- Needed: 600 a year, ten to a machine.
- Job: hold the threaded stem of a levelling foot in the floor frame of a clinic treadmill.
- Frame tube: steel box section 60 wide, 30 high, wall 4, lying flat. The foot's axis is upright and meets the tube's centre line.
- Foot: M12 stem, up to 30 mm of thread, entering from below and turned with a spanner during installation.
- Nothing may stand out above or below the tube: covers and other tubes lie against it.
- Load: 3 kN upward, when the machine stands on three feet.
- Indoors; the floor is mopped.

A 4 mm wall holds just over two M12 threads, too few for a foot that is turned under load. The boss gives the stem thread through the tube's full height.

It is turned from S235 bar, which welds to the tube without trouble: 20 mm in diameter and 30 mm long, so both ends lie flush. A 1 mm chamfer on each outer edge takes the weld, which is then dressed flat. The two rings of weld, with a throat of 1 mm, the chamfer's depth, carry 3 kN at 24 MPa.

The M12 hole is drilled and tapped after welding, so heat can't distort the thread. That leaves 4 mm of wall round it. The part is the same from either end and can't go in upside down.

CAD program (OpenSCAD, mm):

```openscad
// Foot boss.

$fn = 96;

BOSS = [[6, 12, 10], [8, 16, 12], [10, 20, 20], [12, 20, 30]];  // bore, hole and length of the tapped bosses that are welded flush into tube walls

d = 12;

row = [for (b = BOSS) if (b[0] == d) b][0];
hole = row[1];
length = row[2];
edge = 1;  // chamfer on the outer rims

rotate_extrude()
    polygon([
        [d / 2, -length],
        [hole / 2 - edge, -length],
        [hole / 2, -length + edge],
        [hole / 2, -edge],
        [hole / 2 - edge, 0],
        [d / 2, 0]
    ]);
```
